Back half of a toy robot's head, which is also a coin bank; 100,000 a year. Datum: the seam with the front half, at the underside's middle.

- Front half: 84.6 wide, 81.5 high, wall 1.9; screw bosses 5.2 across end at the seam, 28.5 either side, 10.5 and 71 up. A 1.2 mm tongue stands inside its wall at the corners.
- A plate at the seam closes the bank's front. A ramp on it, 41.8 wide and from 51.1 to 64.5 up, reaches 9.3 behind the seam and tips the coins rearward.
- Drawer: 47 wide, from 18.5 to 49.5 up, pulled out rearward. Its 1.9 mm door reaches 67 up and lies flush, 46.3 behind the seam at 41.5 up, leaning back 6.3°. To lock it, a cam on the door turns up behind the shell's wall, 0.5 mm clear of it, and reaches 3 mm above the opening.
- Neck: 28 mm journal, upright, centred on the seam.
- Ears: 43 mm tubes centred on the seam, 47.5 up, each with a 4.6 mm boss at radius 22.9, 41.4° up from straight back. A board screwed to the boss, its outer face 37.5 from the head's middle, has a lobe of 5.2 mm radius there; it bears on the shell from inside and pulls the pads under the ear's rim onto the outside.
- Coins: to 30 × 3 mm, dropped in on top just behind the seam, 200 g in all. None may get past the drawer into the head.

The shell has to be a cover and a coin-tight room at once, so I mould both in one piece of ABS with 1.9 mm walls, opening toward the seam.

The openings for the neck, the ear tubes with their bosses, and the coins are notches that open onto the seam. None needs a slide. The slot is 32.4 mm wide and 3.5 deep, and flares inward by 25° so that a thick coin can tilt.

The bank's floor and sides are walls that run from the back to the seam, about 2 mm thick at the back and 1.2 mm at the seam. Their draft gives the drawer more room toward the front. A guide over each side of the drawer keeps it from tipping when half out, and the guides' ends are the seat for its door. The gap round the door is 0.25 mm.

Four wells, 5.5 mm wide, take the screws from behind. They end in sockets that centre the front half's bosses. A groove at the corners takes the tongue.

The part in CadQuery (millimetres):

```python
"""Head rear. Holds the bank, a room that the crown roofs and the plate at the seam shuts at the front. The drawer's door seats on the ends of the guides.

Drawn as seen from the front: z points forward from the seam, and y up from the ground, so that the head's underside lies at y = 161.5.
"""

from math import cos, hypot, radians, sin, sqrt, tan
import cadquery as cq

WALL, RIB, DRAFT, PLAY = 1.6, 1.1, 0.7, 0.1
LAP_WIDTH = 0.95
LAP_DEPTH = 1.2
NOTCH_DRAFT = 3
CLEAR = 2.9
BOSS = 5.2
WELL = 5.5
SMALL_BOSS = 4.6
ROOT_R = 0.6
SOCKET_DEPTH = 1  # a boss enters its well's end by this much
HEAD_HALF = 42.3
HEAD_LOW = 161.5
HEAD_TOP = 243
HEAD_CORNER = 19
HEAD_CROWN_R = 400
HEAD_WALL = 1.9
FACE_Z = 203
NAPE_DEPTH, NAPE_LEAN, NAPE_ROUND = 46.3, 6.3, 17
NAPE_TAPERS, NAPE_INSETS = (0.8, 0.9, 0.1), (12, 10, 16.5)  # at the sides, the crown and the chin
JOURNAL_D = 28
HEAD_SCREWS = [(s * 28.5, z) for s in (1, -1) for z in (172, 232.5)]
EAR_Z = 209
FIN_ANGLE = 41.4
EAR_SCREW_R = 22.9
EAR_SEAT = 37.5
EAR_RIB_HALF = 3.7
EAR_TUBE_R = 21.5
COIN_SLOT = (32, 3.5)
SLOT_FLARE = 25
DRAWER_HALF = 23.5
DRAWER_LOW = 180
DRAWER_TOP = 211
DOOR_TOP = 228.5
DOOR_PLAY, BANK_WALL, GUIDE_IN = 0.25, 2.2, 21.3  # the bank's walls and guides where their draft starts, 6 behind NAPE_DEPTH

# Height and depth of the boss of an ear which lies in this shell
EAR_BOSS_Y = EAR_Z + EAR_SCREW_R * sin(radians(FIN_ANGLE))
EAR_BOSS_Z = -EAR_SCREW_R * cos(radians(FIN_ANGLE))

NAPE = cq.Location((0, FACE_Z, -NAPE_DEPTH), (1, 0, 0), -NAPE_LEAN) * cq.Location((0, -FACE_Z, 0))


def slope(angle):
    return tan(radians(angle))


def both_sides(points):
    return [*points, *((-x, y) for x, y in points[::-1])]


def cone(at, d, z0, z1, draft=DRAFT):
    """A round body that is d across at z1 and widens toward z0."""
    high = abs(z1 - z0)
    body = cq.Solid.makeCone(d / 2 + high * slope(draft), d / 2, high, cq.Vector(*at, z0), cq.Vector(0, 0, (z1 - z0) / high))
    return cq.Workplane(obj=body)


def block(x0, x1, y0, y1, z0, z1):
    return cq.Workplane().box(x1 - x0, y1 - y0, z1 - z0, centered=False).translate((x0, y0, z0))


def drafted(outline, root, tip, draft):
    """Extrudes an outline from the height root to the height tip, toward which it narrows."""
    rim = outline.moved(cq.Location((0, 0, root)))
    narrow = rim.offset2D(-abs(tip - root) * slope(draft), "intersection")[0]
    return cq.Workplane(obj=cq.Solid.makeLoft([rim, narrow.moved(cq.Location((0, 0, tip - root)))], True))


def panel(x0, x1, y0, y1):
    return cq.Workplane(origin=((x0 + x1) / 2, (y0 + y1) / 2, 0)).rect(abs(x1 - x0), abs(y1 - y0)).val()


def inside_corners(body):
    """Those of the body's edges at which two faces meet in a sharp inside corner."""
    shape = body.val()

    def is_inside_corner(edge):
        faces = edge.ancestors(shape, "Face").Faces()
        if len(faces) != 2:
            return False
        middle = edge.positionAt(0.5)
        a, b = (face.normalAt(middle).normalized() for face in faces)
        return a.cross(b).Length > 0.5 and shape.isInside(middle + (a - b) * 0.01)

    return body.edges().filter(is_inside_corner)


def head_outline(side=0, top=None, low=None, corner=None):
    """A rounded square with crowned top and sides, set in by so much on each."""
    top, low, corner = (side if v is None else v for v in (top, low, corner))
    half, mid = HEAD_HALF - side, (HEAD_LOW + HEAD_TOP) / 2
    # the crown's arc is centred at (0, crown_y), the right side's at (side_x, mid)
    crown_y, side_x = HEAD_TOP - top - HEAD_CROWN_R, half - HEAD_CROWN_R
    apart = hypot(side_x, mid - crown_y)
    reach = sqrt(HEAD_CROWN_R**2 - apart**2 / 4) / apart
    x1, y1 = side_x / 2 + reach * (mid - crown_y), (crown_y + mid) / 2 - reach * side_x
    y0 = HEAD_LOW + low
    x0 = side_x + sqrt(HEAD_CROWN_R**2 - (mid - y0) ** 2)
    wire = (
        cq.Workplane()
        .moveTo(-x0, y0)
        .lineTo(x0, y0)
        .threePointArc((half, mid), (x1, y1))
        .threePointArc((0, HEAD_TOP - top), (-x1, y1))
        .threePointArc((-half, mid), (-x0, y0))
        .close()
        .val()
    )
    face = cq.Face.makeFromWires(wire)
    return face.fillet2D(HEAD_CORNER - corner, face.Vertices()).outerWire()


def nape_body(inset):
    """The back of the head: it tapers from the seam and rounds off into a face that leans."""
    rows = []
    for angle in (0, 15, 30, 45, 60, 75, 84):
        side, top, low = (inset + t + (r - inset - t) * (1 - cos(radians(angle))) + angle / 150 for r, t in zip(NAPE_INSETS, NAPE_TAPERS))
        rise = inset + (NAPE_ROUND - inset) * (sin(radians(84)) - sin(radians(angle)))
        place = NAPE * cq.Location((0, -rise * slope(NAPE_LEAN), rise))
        rows.append(head_outline(side, top, low, inset + 0.6 * (side - inset)).moved(place))
    front = cq.Solid.makeLoft([head_outline(inset), rows[0]], True)
    return cq.Workplane(obj=front).union(cq.Workplane(obj=cq.Solid.makeLoft(rows)))


def head_lap(inset, inner, depth):
    """Bands along the seam at the head's four corners."""
    return (
        cq.Workplane()
        .newObject([head_outline(inset), head_outline(inner)])
        .toPending()
        .extrude(-depth)
        .cut(block(-19, 19, HEAD_LOW - 1, HEAD_TOP + 1, -depth - 1, 1))
        .cut(block(-50, 50, EAR_Z - EAR_TUBE_R - 1.5, EAR_Z + EAR_TUBE_R + 1.5, -depth - 1, 1))
    )


def ear_window(s):
    """A round seat for the ear's tube, and a notch for its boss that clocks it."""
    y, z = EAR_BOSS_Y, EAR_BOSS_Z
    r, x0, x1 = SMALL_BOSS / 2 + 0.12, EAR_SEAT - 1, HEAD_HALF + 2
    spread = abs(z) * slope(NOTCH_DRAFT)
    half = r - 0.01 + spread
    window = drafted(panel(s * (x0 - spread - 0.2), s * (x1 + spread + 0.2), y - half, y + half), 0, z, NOTCH_DRAFT)
    for size, at in ((EAR_TUBE_R + PLAY, (EAR_Z, 0)), (r, (y, z))):
        seat = cq.Plane(origin=(s * x0, *at), xDir=(0, 0, 1), normal=(s, 0, 0))
        window = window.union(cq.Workplane(seat).circle(size).extrude(x1 - x0))
    return window


def ear_ribs(root):
    """Two ribs beside each ear's boss. The lobe of the ear's board slides up their draft, and draws the ear's pads onto the head."""
    face = EAR_SEAT - (abs(root - EAR_BOSS_Z) - 2) * slope(0.55)
    half = RIB / 2 + abs(root) * slope(0.55)
    return [
        drafted(panel(s * face, s * (HEAD_HALF + 2), rib - half, rib + half), root, -5, 0.55)
        for s in (1, -1)
        for rib in (EAR_BOSS_Y - EAR_RIB_HALF, EAR_BOSS_Y + EAR_RIB_HALF)
    ]


def door_slab(grow, outer, inner):
    """The door's outline between two planes that lie so deep inside the back of the head."""
    slab = cq.Workplane(cq.Plane(NAPE)).workplane(offset=outer).box(120, 300, inner - outer, centered=(True, False, False))
    return (
        block(-DRAWER_HALF - grow, DRAWER_HALF + grow, DRAWER_LOW - grow, DOOR_TOP + grow, -NAPE_DEPTH - 8, -NAPE_DEPTH + 8)
        .edges("|Z")
        .fillet(0.6)
        .intersect(slab)
    )


def coin_slot():
    """It flares inward, so that a thick coin can tilt onto the ramp."""
    slot = drafted(panel(-COIN_SLOT[0] / 2 - 0.2, COIN_SLOT[0] / 2 + 0.2, HEAD_TOP - 4, HEAD_TOP + 1), 0, -2 * COIN_SLOT[1], 3)
    flare = cq.Plane(cq.Location((0, HEAD_TOP, -COIN_SLOT[1]), (1, 0, 0), SLOT_FLARE))
    return slot.intersect(cq.Workplane(flare).box(40, 20, 10, centered=(True, True, False)))


def bank_section(root):
    """Floor and sides of the bank, with a guide over each side of the drawer."""
    floor, side, guide = DRAWER_LOW - 0.05 - root * slope(0.55) / 5, DRAWER_HALF + DOOR_PLAY, DRAWER_TOP + 0.15
    half = [
        (side + BANK_WALL, floor - BANK_WALL),
        (side + BANK_WALL, HEAD_TOP + 1),
        (side, HEAD_TOP + 1),
        (side, guide + BANK_WALL + 0.6),
        (GUIDE_IN, guide + BANK_WALL),
        (GUIDE_IN, guide),
        (side, guide),
        (side, floor),
    ]
    section = cq.Face.makeFromWires(cq.Wire.makePolygon([cq.Vector(x, y, 0) for x, y in both_sides(half)], close=True))
    corners = [v for v in section.Vertices() if abs(abs(v.X) - side) < PLAY and v.Y < HEAD_TOP]
    return section.fillet2D(ROOT_R, corners).outerWire()


within, root, flank = nape_body(HEAD_WALL / 2), -NAPE_DEPTH - 6, DRAWER_HALF + BANK_WALL - ROOT_R

# Shell and bank
body = nape_body(0).cut(nape_body(HEAD_WALL))
body = body.union(drafted(bank_section(root), root, 0, 0.55).intersect(within))
body = (
    inside_corners(body)
    .filter(lambda e: e.positionAt(0.5).y < DRAWER_LOW - WALL and abs(e.positionAt(0.5).x) < flank)
    .fillet(ROOT_R)
)
body = inside_corners(body).filter(lambda e: abs(e.positionAt(0.5).x) > flank).fillet(ROOT_R)

# Door
body = body.cut(door_slab(DOOR_PLAY, -1, HEAD_WALL + 0.02))
body = inside_corners(body).filter(lambda e: DOOR_TOP + WALL <= e.positionAt(0.5).y <= HEAD_TOP).fillet(0.5)

# Screw wells, each from its mouth down to the seat of its boss
reach = within.union(block(-HEAD_HALF, HEAD_HALF, HEAD_LOW, HEAD_TOP, 0, SOCKET_DEPTH + 1))
for at in HEAD_SCREWS:
    body = body.union(cone(at, WELL + 2 * RIB, root, SOCKET_DEPTH).intersect(reach))
for at in HEAD_SCREWS:
    body = body.cut(cone(at, BOSS + 2 * PLAY, SOCKET_DEPTH, 0, 5)).cut(cone(at, WELL, root, -WALL))
body = body.cut(cq.Workplane().pushPoints(HEAD_SCREWS).circle(CLEAR / 2).extrude(-WALL))

for rib in ear_ribs(root):
    body = body.union(rib.intersect(within))

# Seam: the lap, the coin slot, and half of the neck's bearing and of each ear's window
neck = cq.Workplane(cq.Plane(origin=(0, HEAD_LOW - 1, 0), xDir=(0, 0, 1), normal=(0, 1, 0))).circle(JOURNAL_D / 2 + PLAY).extrude(4.5)
body = body.cut(head_lap(LAP_WIDTH - 0.03, HEAD_WALL + 0.3, LAP_DEPTH + PLAY))
body = body.cut(coin_slot()).cut(neck).cut(ear_window(1)).cut(ear_window(-1))

result = body
```
